A submersible carries its batteries in two dry, cylindrical steel pods. Stiffeners inside must help to keep each pod from being crushed.

1. Pod wall: 800 mm outside diameter, 12 mm thick.
2. Sea pressure 4.0 MPa.
3. Stiffening stations every 400 mm. At each of them a rib, 20 mm thick and reaching to 425 mm radius, is also welded outside.
4. A loaded battery tray slides through the whole pod. Its lowest corners pass 352 mm from the pod's axis.
5. The part goes in from one open end, along a rolled wall that is never quite round, and is then welded.
6. Eight to a pod, sixteen a year.

What threatens the pod is buckling between its ends, so each station needs enough bending stiffness. To stand 4.0 MPa it needs pR³L / 3E = 4.0 × 400³ × 400 / (3 × 206,000) = 166,000 mm⁴.

The outside rib is already 20 mm thick. A plain ring of 20 mm S355 opposite it makes one section through the wall, about 62 mm deep: 20 × 62³ / 12 = 397,000 mm⁴, more than twice the need.

The tray limits how far the ring may reach inward. A bore of 726 mm leaves 11 mm beside the tray's corners. Outside it measures 774.4 mm, 0.8 mm of radius less than the wall, so it slides along the rolled shell. It then lies on the bottom, and the weld fills the gap at the top.

Being flat and plain, it is simply cut from plate, and all sixteen are alike.

The model, in CadQuery:

```python
"""Pod ring."""

import cadquery as cq

FIT_UP = 0.8  # on the radius, where a ring slides along a rolled shell; it lies against one side, and the weld fills the gap on the other
POD_R = 400
POD_T = 12
POD_RIB_T = 20
POD_RING_IN = 726

outside = 2 * (POD_R - POD_T - FIT_UP)
inside = POD_RING_IN
height = POD_RIB_T

result = cq.Workplane("XY").circle(outside / 2).circle(inside / 2).extrude(height)
```
